The fin of a jet target drone stands on two spars; this is the front one. Heights are from the fuselage axis.
- Below, it lies flat on the rear face of an upright frame 12 mm thick. M8 screws come through the frame at heights 110 and 170.
- It leaves the fuselage by a slot 48 mm wide.
- From height 275 up it leans aft by 20 degrees, to stay in the thick part of the fin.
- The fin's skins are bonded to its two edges. The clear width between them is 57 mm at height 313 and 25 at the top, 700.
- In a yaw at Mach 0.8 it takes 2.4 kN sideways, acting at height 430.
- Salt air; 40 a year.

Side load bends this spar across its width, so width is worth more than thickness. I cut it from 8 mm 7075-T6 and make the tongue 44 mm wide, 2 mm clear of the slot on each side. At the upper screw the moment is 2.4 kN x 260 mm = 624 N m. Less the M8 hole, the section sees about 240 MPa, half its yield.

The lean is one 20 degree bend on a 48 mm radius, six times the thickness, as 7075-T6 needs. Above it the strip widens to meet both skins, then tapers with the fin.

Two round holes of 24 and 22 mm lighten the wide part. Higher up a hole would be under 20 mm, and I leave it out. The M8 screws thread into the spar itself, so they are tightened from the frame's front alone.

The part in OpenSCAD (millimetres):

```openscad
// Fin front spar.

$fn = 96;
eps = 0.1;

// the fin in its own frame: x aft, y along the span from the centre line, z through its thickness
lead = [4438, 0.9];  // leading edge: station on the centre line, and its run aft for each mm of span
trail = [5528, -0.172];
thick = 0.078;  // of the hollow, as a share of its chord
wall = 1.5;
land = 6;  // width of the bond at the trailing edge

// the section: thickest place, and where its flat rear begins, as shares of the chord
CREST = 0.36;
STRAIGHT = 0.6;

// a plate spar whose root is bent to lie on a frame
face = 5010;  // station of the frame's rear face
t = 8;
inner = 90;
knee = 275;
leaves = 290;  // where it leaves the fuselage
outer = 700;
sweep = 20;
root = 44;  // height of its tongue
bolts = [110, 170];  // spans
bolt = 8;
radius = 6 * t;  // 7075-T6 cracks in a tighter bend

first = (leaves - knee) / cos(sweep);
last = (outer - knee - t * sin(sweep)) / cos(sweep) - 0.3;  // from its knee to its outer end

function spread(first, last, count) =
    [for (k = [0 : count - 1]) first + (last - first) * k / (count - 1)];

// Nose and tail of the hollow.
function chord_ends(y) = [
    lead[0] + lead[1] * y + wall * norm([1, lead[1]]),
    trail[0] + trail[1] * y - land
];

// Half the height of the hollow: an elliptic nose, a crown, and a flat rear.
function hollow(p) =
    let (
        ends = chord_ends(p[1]),
        chord = ends[1] - ends[0],
        share = (p[0] - ends[0]) / chord,
        form = share < CREST
            ? sqrt(max(1 - pow(1 - share / CREST, 2), 0))
            : (1 - 4 * pow(min(share, STRAIGHT) - CREST, 2)) * min((1 - share) / (1 - STRAIGHT), 1)
    )
    form * thick / 2 * chord;

// In plan: that far from its knee along its swept rear face, and that far behind that face.
function along_spar(run, aft = 0) = [
    face + t + run * sin(sweep) + aft * cos(sweep),
    knee + run * cos(sweep) - aft * sin(sweep)
];

// Half of it, that far from the knee: the spar is as high as the hollow of its panel.
function spar_height(run) = min(hollow(along_spar(run)), hollow(along_spar(run, -t)));

// The bend in plan, from one angle to another.
function bend(r, from, to) = [
    for (a = spread(from, to, 17))
        [face + t + radius - r * cos(a), knee - radius * tan(sweep / 2) + r * sin(a)]
];

// The bent plate, seen from above.
module plan() {
    polygon(concat(
        [[face, inner]],
        bend(radius + t, 0, sweep),
        [along_spar(last + eps, -t), along_spar(last + eps)],
        bend(radius, sweep, 0),
        [[face + t, inner]]
    ));
}

// Seen square to its swept face, x from the knee; it is lightened at those holes that leave room.
module spar_blank() {
    edge = concat(
        [[inner - knee - t, root / 2], [first, root / 2]],
        [for (run = spread(first + 25, last, 13)) [run, spar_height(run)]]
    );
    difference() {
        polygon(concat(
            [for (p = edge) [p[0], -p[1]]],
            [for (i = [len(edge) - 1 : -1 : 0]) edge[i]]
        ));
        for (run = [round(first) + 110 : 90 : round(last) - 61]) {
            h = spar_height(run);
            r = min(h / 2, h - t);
            if (r > 10)
                translate([run, 0]) circle(floor(r));
        }
    }
}

difference() {
    intersection() {
        linear_extrude(height = 4 * root, center = true) plan();
        translate([face + t, knee, 0])
            rotate([0, 0, -sweep])
                rotate([90, 0, 90])
                    translate([0, 0, -2 * t])
                        linear_extrude(height = knee - inner) spar_blank();
    }
    for (y = bolts)
        translate([face - eps, y, 0])
            rotate([0, 90, 0])
                cylinder(d = bolt, h = t + 2 * eps);
}
```
